Design the toothed wheel that drives steel strap through a hand tensioner. It presses on the upper of two straps, each 0.5 to 0.8 mm thick and 13 to 19 mm wide, and pushes it along while a fixed toothed plug holds the lower one.

The wheel sits on a hexagon 17.9 mm across flats, its corners turned to 20 mm. It must slide off endways when worn. Between the base's thrust face and the bush there is 17.5 mm of axial room. The plug's teeth lie 17.6 mm below the shaft axis and must not be touched when the tool is empty.

At overload the shaft brings 80 Nm and the strap presses back with 12 kN. The first bite has only about 145 N behind it, and the wheel must grip with at least two thirds of its pressing force. Dust and damp; 3,000 a year.

Friction alone will not give a grip of two thirds, so the teeth have to cut into the strap, and start doing so with 145 N. That calls for sharp points and little edge length.

The wheel has a radius of 17.5 mm, which leaves 0.1 mm over the plug. Sixty-six pointed teeth, 1.1 mm high, are hobbed round it. Square vees turned at every 1.5 mm of width then break them into 11 rows, leaving edges only 0.3 mm long. With a fifth of the edge left, the same force sinks the teeth deeper.

I make it of O1 tool steel hardened to 60 HRC, so that the points outlast the strap they bite. The 18 mm hexagon is broached and slides on with 0.1 mm of play. From its corners to the tooth roots there are still 6 mm of steel. At 16.5 mm wide, the wheel keeps 0.5 mm free at each side.

The part in FreeCAD (millimetres):

```python
"""Feed wheel. The shaft axis is z; the base's thrust face lies at z = 35 and the bush at z = 52.5."""

from math import cos, radians, sin
import FreeCAD as App
import Part
from FreeCAD import Vector


def polar(radius, angle):
    return radius * cos(radians(angle)), radius * sin(radians(angle))


def turned(point, angle):
    x, y = point
    c, s = cos(radians(angle)), sin(radians(angle))
    return x * c - y * s, x * s + y * c


def face(points):
    return Part.Face(Part.makePolygon(points + points[:1]))


WHEEL_Y = (35.5, 52)
WHEEL_HEX = 18
TOOTH_EDGE = 0.3
WHEEL_R, WHEEL_TEETH, WHEEL_ROWS, WHEEL_MODULE = 17.5, 66, 11, 0.5
WHEEL_TOOTH, WHEEL_TOOTH_BASE = 2.25 * WHEEL_MODULE, 1.2


def width(span):
    return span[1] - span[0]


ROW_PITCH = width(WHEEL_Y) / WHEEL_ROWS
ROW_GROOVES, ROW_DEPTH = [WHEEL_Y[0] + k * ROW_PITCH for k in range(WHEEL_ROWS + 1)], (ROW_PITCH - TOOTH_EDGE) / 2  # square vees

heel = (WHEEL_R - WHEEL_TOOTH, WHEEL_TOOTH_BASE / 2)
teeth = [turned(p, k * 360 / WHEEL_TEETH) for k in range(WHEEL_TEETH) for p in ((heel[0], -heel[1]), (WHEEL_R, 0), heel)]

axis = Vector(0, 0, 1)
height = axis * width(WHEEL_Y)

corners = [polar(WHEEL_HEX / 2 / cos(radians(30)), k * 60) for k in range(6)]
bore = face([Vector(x, y, WHEEL_Y[0]) for x, y in corners]).extrude(height)

grooves = []
for z in ROW_GROOVES:
    x = WHEEL_R - ROW_DEPTH
    dx, dz = polar(1.5 * ROW_DEPTH, 45)
    vee = face([Vector(x, 0, z), Vector(x + dx, 0, z - dz), Vector(x + dx, 0, z + dz)])
    groove = vee.revolve(Vector(0, 0, 0), axis, 360)
    # half a tooth round, so that the seam falls in a gap between teeth
    groove.rotate(Vector(0, 0, 0), axis, 180 / WHEEL_TEETH)
    grooves.append(groove)

wheel = face([Vector(x, y, WHEEL_Y[0]) for x, y in teeth]).extrude(height)
wheel = wheel.cut(bore).cut(grooves)

result = wheel
Part.show(result)
```
